This panel closes the top of a scrubber's steering column and carries the driver's controls. Datum: shaft axis and the post's top face; "ahead" is away from the driver.

- Post top is 120 wide and reaches 45 ahead, its sides 58; M5 threads at ±40, 30 ahead. A bush flange, 30 across, surrounds the shaft; the hand wheel's hub, 50 across, turns 6 above.
- Cowl: wall 174 ahead with M5 inserts at ±70, 22 up; ledge 44 down.
- Key switch and lever, 22 mm barrels, facing left: 100 and 142 ahead, 21 down. Stop button, same barrel, facing the driver: 100 right, 21 down.
- Display 58 x 28: 94 left, 120 ahead.
- Key board centred 120 ahead: standoffs with 4.2 shanks at ±43 x ±33; keys at 0 and ±26, 116 and 140 ahead; a lamp 12 nearer the driver than each. A film 104 x 80, glued on top, seals all these holes.
- At most 300 wide. Indoors, splashes. 400 a year.

Flat face, many holes, 400 a year: that is laser work. I take 2 mm S235, folded and powder-coated, so a new switch costs only a changed cutting file.

The sheet becomes a shallow lid, 286 mm wide. Sides and rear fold down 44 mm to just above the cowl's ledge. They hide the switch bodies and give upright faces for the two side controls and the stop button, each in a 22.3 mm hole. In front a lip folds up against the cowl wall and takes the two upper screws. The lip is 180 mm wide. If the sheet beside it ended where the lip's bend begins, it would stop 4 mm short of the wall, and water that runs down the wall would get in. So past a 1 mm slit at each end of the bend the front edge runs on to 0.5 mm from the wall, and the folded sides come equally far forward. The little that still creeps through runs down the wall to the ledge, clear of the switches.

At the rear a tongue 116 mm wide lies on the post. It ends 18 mm ahead of the shaft, 3 mm clear of the bush flange, and its 2 mm thickness leaves 4 mm under the hand wheel's hub. Notches beside the tongue free the rear folds.

The display window has 0.6 mm of play, part of which the coating takes up. Keys get 14 mm holes, lamps 5 mm.

The part in CadQuery (millimetres):

```python
"""Dashboard: a lid with a lip against the cowl, folded sides and rear, and a tongue on the post.

x runs to the driver's left, y toward the driver and z up along the shaft; the post's top face lies at z = 518.
"""

import math
import cadquery as cq

SIDES = (1, -1)  # left, right
CLEARANCE = {3: 3.4, 4: 4.5, 5: 5.5, 6: 6.6, 8: 9, 10: 11, 12: 13.5}  # ISO 273 holes
DASH_FRONT, DASH_LEDGE = -174, 474  # the cowl's wall, ahead of the shaft, and its ledge, along the shaft
LIP_SCREW = (70, 540)
LIP_SLIT, WALL_GAP = 1, 0.5  # width of the slits that free the lip's bend; from the front edge beside them to the cowl's wall
POST_HALF = 57
POST_TOP = 518
DASH_T, DASH_HALF, DASH_REAR, DASH_SCREWS = 2, 143, -66, [(side * 40, -30) for side in SIDES]
SWITCH_HOLE, KEY_SWITCH_Y, LEVER_Y, SWITCH_HEIGHT = 22.3, -100, -142, 497
STOP_BUTTON_X, DISPLAY_AT, DISPLAY_SIZE, KEYS_AT = -100, (94, -120), (58, 28), (0, -120)  # the stop button faces the driver, clear of the wheel
DISPLAY_PLAY = 0.6  # in its window, before the powder coat; the bezel covers it
KEY_POSTS = [(x, y) for x in (-43, 43) for y in (-33, 33)]
KEYS = [(x, y) for y in (4, -20) for x in (-26, 0, 26)]
KEY_HOLE = 14
LAMP_OFFSET = 12


def both_sides(half):
    """The corners of a half outline, followed by their mirror image about u = 0."""
    return [*half, *[(-u, v) for u, v in half[::-1] if u]]


def folded(workplane, corner, end, thickness):
    """The section of a sheet bent once, with its outer faces meeting at corner and its legs reaching to end; the bend has a radius of one thickness inside."""
    (u, v), (end_u, end_v) = corner, end
    du, dv = math.copysign(thickness, end_u - u), math.copysign(thickness, end_v - v)
    return (
        workplane.moveTo(end_u, v)
        .lineTo(u + 2 * du, v)
        .tangentArcPoint((u, v + 2 * dv), relative=False)
        .lineTo(u, end_v)
        .lineTo(u + du, end_v)
        .lineTo(u + du, v + 2 * dv)
        .tangentArcPoint((u + 2 * du, v + dv), relative=False)
        .lineTo(end_u, v + dv)
        .close()
    )


DASH_TOP = POST_TOP + DASH_T

edge, slit = DASH_FRONT + WALL_GAP, LIP_SCREW[0] + 20 + LIP_SLIT  # beside the lip: the front edge, and where it starts
front, rear, half, foot, tongue = DASH_FRONT + 2 * DASH_T, DASH_REAR - 2 * DASH_T, DASH_HALF - 2 * DASH_T, DASH_LEDGE + 2, POST_HALF + 1

top = (
    cq.Workplane("XY", origin=(0, 0, POST_TOP))
    .polyline(both_sides([(slit, front + 1), (slit, edge), (half, edge), (half, rear), (tongue + 4, rear), (tongue + 4, rear - 3), (tongue, rear - 3), (tongue, -18)]))
    .close()
    .extrude(DASH_T)
    .edges("|Z")
    .edges(">Y")
    .fillet(6)
)
top = top.faces(">Z").workplane(origin=(0, 0, DASH_TOP)).pushPoints(DASH_SCREWS).hole(CLEARANCE[5])
top = (
    top.faces(">Z")
    .workplane(origin=(*DISPLAY_AT, DASH_TOP))
    .rect(*[size + DISPLAY_PLAY for size in DISPLAY_SIZE])
    .cutThruAll()
)
top = (
    top.faces(">Z")
    .workplane(origin=(*KEYS_AT, DASH_TOP))
    .pushPoints(KEY_POSTS)
    .hole(4.2)
    .pushPoints(KEYS)
    .hole(KEY_HOLE)
    .pushPoints([(x, y + LAMP_OFFSET) for x, y in KEYS])
    .hole(5)
)

lip = folded(
    cq.Workplane("YZ", origin=(-LIP_SCREW[0] - 20, 0, 0)), (DASH_FRONT, POST_TOP), (front + 5, LIP_SCREW[1] + 12), DASH_T
).extrude(2 * (LIP_SCREW[0] + 20))
side_wall = folded(
    cq.Workplane("XZ", origin=(0, rear - 2, 0)), (DASH_HALF, DASH_TOP), (half - 5, foot), DASH_T
).extrude(rear - 2 - edge)
rear_wall = folded(
    cq.Workplane("YZ", origin=(tongue + 4, 0, 0)), (DASH_REAR, DASH_TOP), (rear - 5, foot), DASH_T
).extrude(half - 2 - (tongue + 4))

dash = top.union(lip)
for wall in (side_wall, rear_wall):
    dash = dash.union(wall).union(wall.mirror("YZ"))

lip_holes = (
    cq.Workplane("XZ", origin=(0, DASH_FRONT + DASH_T, 0))
    .pushPoints([(side * LIP_SCREW[0], LIP_SCREW[1]) for side in SIDES])
    .circle(CLEARANCE[5] / 2)
    .extrude(DASH_T)
)
switch_holes = (
    cq.Workplane("YZ", origin=(DASH_HALF, 0, 0))
    .pushPoints([(y, SWITCH_HEIGHT) for y in (KEY_SWITCH_Y, LEVER_Y)])
    .circle(SWITCH_HOLE / 2)
    .extrude(-DASH_T)
)
stop_hole = (
    cq.Workplane("XZ", origin=(STOP_BUTTON_X, DASH_REAR, SWITCH_HEIGHT))
    .circle(SWITCH_HOLE / 2)
    .extrude(DASH_T)
)

result = dash.cut(lip_holes).cut(switch_holes).cut(stop_hole)
```
